In a spectrophotometer for 1 to 2 µL samples, a drop is held between two steel tips with optical fibres in them. This part fixes the upper tip under a hinged arm. We need 3,000 a year.

- Tip: 3.175 mm across, 12 mm long, with a 2 mm end face. A 1.2 mm fibre jacket leaves its rear. The end face hangs 8 mm below the arm's underside.
- Arm: 9 mm thick, 18 mm wide. It has a 6 mm hole on the tip's axis, whose top 3.5 mm is filled by a rubber boot, and a 2.6 mm hole for an M2 screw 5.5 mm to either side.
- The tip must shift at least 0.25 mm any way for centring, then lock.
- The end faces work as little as 0.05 mm apart, so they must stay parallel.
- A camera looks across the drop: leave the tip's last 2 mm bare.
- Wiping: 25 N on the tip from any side, with water or dilute bleach.

Parallel faces call for a long seat. The tip sits 9.5 mm deep in a 3.2 mm bore, so its 0.025 mm of play can lean the 2 mm end face by only 0.025 × 2/9.5 = 0.005 mm.

The arm hides 4 mm of that depth: a 5.2 mm spigot reaches 5 mm up into the arm's hole, and only a 5.5 mm thick rim hangs below. That leaves 2.5 mm of tip bare for the camera. The spigot has 0.4 mm of room all round, more than the screws' 0.3 mm, so the screws' play sets the centring range.

The tip is bonded into its bore and bottoms on a shoulder round a 1.6 mm fibre hole, where 25 N gives 25/5.9 mm² = 4.2 MPa. A sideways wipe pries on the 17 mm rim and pulls the screws with 25 × 8/8.5 = 24 N together.

The M2 threads are blind, so the wiped face has no screw holes. Bleach would stain aluminium, and the sulphides that make 303 stainless easy to turn let bleach pit it, even when passivated. So the part is turned from 316L, which has far less sulphur and adds molybdenum against pitting, and is then passivated. It is slower to turn and harder to tap than 303. Bleach left to dry can still pit 316L, so it should be rinsed off with water after wiping.

CAD program (OpenSCAD, mm):

```openscad
// Tip mount, in 316L stainless, passivated: 303 would pit in bleach. z = 0 is its lower, wiped face; the arm's underside lies at z = MOUNT_T, and the spigot points up into the arm.

$fn = 96;

PIVOT_Z = 9;
ARM_UNDER = 3;
TIP_L = 12;
TIP_SEAT = 3.2;
TIP_Z = 3;
GAP = 1;
MOUNT_T = 5.5;
MOUNT_SCREWS = [-5.5, 5.5];
MOUNT_TAP = 3.7;
eps = 0.01;

TIP_DEPTH = TIP_Z + GAP + TIP_L - (PIVOT_Z + ARM_UNDER - MOUNT_T);  // the upper tip bottoms in its mount
MOUNT = [
    [TIP_SEAT / 2, 0],
    [8, 0],
    [8.5, 0.5],
    [8.5, MOUNT_T],
    [2.6, MOUNT_T],
    [2.6, TIP_DEPTH + 1],
    [0.8, TIP_DEPTH + 1],
    [0.8, TIP_DEPTH],
    [TIP_SEAT / 2, TIP_DEPTH]
];

difference() {
    rotate_extrude() polygon(MOUNT);
    for (x = MOUNT_SCREWS)
        translate([x, 0, MOUNT_T - MOUNT_TAP])
            cylinder(d = 2, h = MOUNT_TAP + eps);
}
```
